A 777 g model aircraft of soft moulded foam lands by sliding on its belly over grass and grit, and this piece takes the wear. It is let in flush with the belly on the centreline. Measured from the nose, the belly is level from 100 to 230 mm aft and about 50 mm wide; toward the nose it curves up, by 3 mm at 48 mm aft. Over the middle 46 mm the foam skin there is 4.0 to 4.2 mm thick; beyond that, from 159 mm aft, it is 3.3 mm. 3 mm of it must remain under the piece. A hard landing presses with 23 N, in sun and wet. 5,000 are needed a year.

Over the middle 46 mm the foam leaves as little as 1 mm for the piece and its glue, so this is a thin shell and not a runner. I use unfilled PA6, which is tough and slides well, injection moulded at 0.8 mm. With 0.1 mm of glue, at least 3.1 mm of foam remains under it. The thinner skin on each side sets its width: over that skin, piece and glue would leave only 3.3 - 0.9 = 2.4 mm. At 45.5 mm wide the piece would stay off it, but with only 2.5 mm of foam on the slant between the recess and the edge of the wing's hollow. At 42.5 mm that edge lies 1.8 mm further out than the recess's floor and 2.5 mm deeper, so 3.1 mm remains on the slant too. I ask the wing's designer for a recess 42.7 mm wide at the belly, which leaves 0.1 mm for glue on each side.

Its outer face is the belly's own surface, and the inner face is the same surface moved in by 0.8 mm, so it sits flush where the belly curves up too. It starts 48 mm aft, where that curve meets the grass first, and runs to 200 mm. At 42.5 mm wide it stays within the level width, and leaves a strip of nearly 4 mm bare on each side. The belly is at least 0.3 mm higher there than in its middle, so grass still brushes the strips, but on flat ground the piece touches first. Corners of about 20 mm radius leave no point for grass to lift. The edge flares outward by 3°, so it drops into a drafted recess. A wide gate on one long side keeps the flow across the thin wall short.

CAD program (FreeCAD, mm):

```python
"""Belly skid. x runs out to the right tip, y aft from the nose and z toward the belly, so its outer face is up."""

from math import hypot, radians, tan
import FreeCAD as App
import Part
from FreeCAD import Vector

RIGHT, LEFT = 1, -1
SIDES = (RIGHT, LEFT)
BELLY, BACK = 1, -1  # the two faces of the wing
FOAM_DRAFT = 3
CLEAR = 32  # how far a pocket's tool reaches past its mouth
SPAN, LENGTH = 1019, 383
LE_SWEEP, LE_APEX = 29.25, -7.5  # the leading edges meet ahead of the rounded nose
TE_SWEEP = 12
LE_Z, LE_DIHEDRAL = 0.5, 0.45
TE_Z, TE_DIHEDRAL = 7.2, 1.4  # more than at the leading edge: washout
FLAT_Z, FLAT_DIHEDRAL = 15.5, 1.9  # the flat underside
TE_THICK = 3  # the least that beads fill
ROOT_X = 100
ROOT_CREST, TIP_CREST = -14.5, -11.5  # top of the aerofoil
BELLY_NOSE, BACK_NOSE = 0.27, 0.32  # share of the chord over which each face rises
EASE = 0.15  # how gently each face turns toward the trailing edge
REFLEX_START = 62  # ahead of the trailing edge
RIB_STEPS = (0.005, 0.02, 0.045, 0.08, 0.13, 0.2, 0.29, 0.4, 0.53, 0.66, 0.79, 0.9, 1)  # from the nose to the hinge
BODY_ROWS = (
    (0, 0, 356, 1, 240, 1),
    (10, 1, 350, 1, 238, 0.99),
    (20, 4.5, 337, 0.99, 230, 0.95),
    (30, 9.5, 322.5, 0.93, 208, 0.83),
    (40, 15, 307.5, 0.79, 172, 0.62),
    (50, 20.5, 298.5, 0.59, 138, 0.39),
    (60, 26, 293.5, 0.35, 112, 0.2),
    (70, 31.7, 291.5, 0.14, 98, 0.08),
    (80, 37.3, 291.8, 0.03, 92, 0.02),
)
BODY_RIBS = [row[0] for row in BODY_ROWS] + [ROOT_X - 10, ROOT_X]
NOSE_Z = 6
KEEL_Z, KEEL_NOSE, KEEL_FULL, KEEL_EASE = 35, 100, 2.3, 0.45  # depth of the belly, and its curves
HUMP_Z, HUMP_NOSE, HUMP_FULL, HUMP_END, HUMP_EASE = -34, 46, 1.75, 175, 0.8  # the hump over the battery
FAN_X = 443
ELEVON_CHORD = 38.5
SKID_Y, SKID_W, SKID_R, SKID_T, SKID_FROM_Z = (48, 200), 41, 20, 0.8, 20  # outline; its width leaves 3 mm of foam toward the wing's hollow


def slope(angle):
    return tan(radians(angle))


def about(centre, size):
    return centre - size / 2, centre + size / 2


def leading_edge(x):
    return LE_APEX + x * slope(LE_SWEEP), LE_Z - x * slope(LE_DIHEDRAL)


def trailing_edge(x):
    """Its corner on the belly side."""
    return LENGTH - (SPAN / 2 - x) * slope(TE_SWEEP), TE_Z - x * slope(TE_DIHEDRAL)


def underside(x):
    return FLAT_Z - x * slope(FLAT_DIHEDRAL)


def contour(y, front, rear, crown, nose, full, until, ease):
    """Height of a face that rises from its front point to a crown, stays there, and runs out to its rear point."""
    rise = (1 - (1 - min((y - front[0]) / nose, 1)) ** full) ** (1 / full)
    fall = (hypot(max(y - until, 0) / (rear[0] - until), ease) - ease) / (hypot(1, ease) - ease)
    return front[1] + (crown - front[1]) * rise + (rear[1] - crown) * fall


def body_row(x):
    """The row of the centre body at x; outside the body, the plain wing's."""
    plain = (x, leading_edge(x)[0], trailing_edge(x)[0], 0, 0, 0)
    return next((row for row in BODY_ROWS if row[0] == x), plain)


def rib_ends(x):
    _, le, te, belly, _, _ = body_row(x)
    return (le, leading_edge(x)[1] + belly * (NOSE_Z - leading_edge(x)[1])), (te, trailing_edge(x)[1])


def rib_z(x, y, face):
    """Height of the belly or the back at the rib x."""
    _, le, te, belly, falls, hump = body_row(x)
    front, rear = rib_ends(x)
    if face == BELLY:
        wing = contour(y, front, rear, underside(x), BELLY_NOSE * (te - le), 2, te - REFLEX_START, EASE)
        return wing + belly * (contour(y, front, rear, KEEL_Z, KEEL_NOSE, KEEL_FULL, falls, KEEL_EASE) - wing)
    rear, nose = (te, rear[1] - TE_THICK), BACK_NOSE * (te - le)
    crest = ROOT_CREST + (TIP_CREST - ROOT_CREST) * (x - ROOT_X) / (FAN_X - ROOT_X)
    wing = contour(y, front, rear, crest, nose, 2, le + nose, EASE)
    return wing + hump * (contour(y, front, rear, HUMP_Z, HUMP_NOSE, HUMP_FULL, HUMP_END, HUMP_EASE) - wing)


def closed_curve(points):
    """One smooth curve through the points, closed by a line."""
    points = [Vector(*p) for p in points]
    curve = Part.BSplineCurve()
    curve.interpolate(Points=points, Parameters=[float(i) for i in range(len(points))])
    return Part.Wire([curve.toShape(), Part.makeLine(points[-1], points[0])])


def rib(x):
    """The aerofoil at x."""
    (le, le_z), (te, _) = rib_ends(abs(x))
    ys = [le + step * (te - ELEVON_CHORD - le) for step in RIB_STEPS] + [te - ELEVON_CHORD * k / 3 for k in (2, 1, 0)]
    belly, back = ([(x, y, rib_z(abs(x), y, face)) for y in ys] for face in (BELLY, BACK))
    return closed_curve([*belly[::-1], (x, le, le_z), *back])


def centre_body():
    ribs = [rib(x) for x in sorted({side * x for x in BODY_RIBS for side in SIDES})]
    return Part.makeLoft(ribs, True, False, False, 8)  # solid, not ruled, not closed, highest degree


def oblong(xs, ys, z, radius):
    """A flat outline with rounded corners."""
    centres = (
        (xs[0] + radius, ys[0] + radius, 180),
        (xs[1] - radius, ys[0] + radius, 270),
        (xs[1] - radius, ys[1] - radius, 0),
        (xs[0] + radius, ys[1] - radius, 90),
    )
    arcs = [Part.makeCircle(radius, Vector(x, y, z), Vector(0, 0, 1), start, start + 90) for x, y, start in centres]
    edges = []
    for arc, following in zip(arcs, arcs[1:] + arcs[:1]):
        edges += [arc, Part.makeLine(arc.Vertexes[-1].Point, following.Vertexes[0].Point)]
    return Part.Wire(edges)


def skid_tool():
    """The skid's outline, drafted outward from SKID_FROM_Z."""
    rims = []
    for z in (0, CLEAR):
        grow = z * slope(FOAM_DRAFT)
        rims.append(oblong(about(0, SKID_W + 2 * grow), (SKID_Y[0] - grow, SKID_Y[1] + grow), SKID_FROM_Z + z, SKID_R + grow))
    return Part.makeLoft(rims, True, True)


def make_belly_skid():
    """A thin shell, flush with the belly."""
    body = centre_body()
    skid = skid_tool().common(body)
    return skid.cut(body.translated(Vector(0, 0, -SKID_T)))


result = make_belly_skid()
Part.show(result)
```
